Please design the strip that holds a battery down on a steel tray. Each battery has two, side by side, and a cartridge has four batteries: 400,000 strips a year.

The battery is an ABS case of 2.6 kg, lying on a face 151 x 94 mm. Under each strip's place the galvanised floor is flat for 33 x 139 mm; beyond that come openings and a pressed trough. Between the floor and the bay's roof there are 68.5 mm, and batteries run from 65 to 66.5 mm high.

When a jammed cartridge is jerked out, each strip sees 38 N along the floor. In transit the cartridge may hang upside down for some minutes, 13 N a strip. It must hold for five years at up to 40 °C.

Only 2 mm of height is left over the tallest battery, which rules out clamps and straps over the top. Double-sided acrylic foam, 1 mm thick, uses half of it and evens out small unevenness between case and floor.

The strip is 19 x 120 mm, so it stays on the flat with room for careless placing: 7 mm a side and about 9 mm at each end. Its 2,280 mm² carry 38 / 2,280 = 0.017 MPa in shear and 0.006 MPa hanging. Both are low for acrylic foam, but hold after five warm years is still to be tested.

It is cut on a steel-rule die. The corners are rounded by 1 mm, since square ones lift first.

The part in FreeCAD (millimetres):

```python
"""Block tape."""

import FreeCAD as App
import Part
from FreeCAD import Vector

TAPE_L = 120
TAPE_W = 19
TAPE_T = 1
PATCH_R = 1
width = TAPE_W
length = TAPE_L
thickness = TAPE_T

tape = Part.makeBox(width, length, thickness, Vector(-width / 2, -length / 2, 0))
upright = [
    e for e in tape.Edges
    if abs(e.Vertexes[0].Z - e.Vertexes[-1].Z) > thickness / 2
]
result = tape.makeFillet(PATCH_R, upright)

Part.show(result)
```
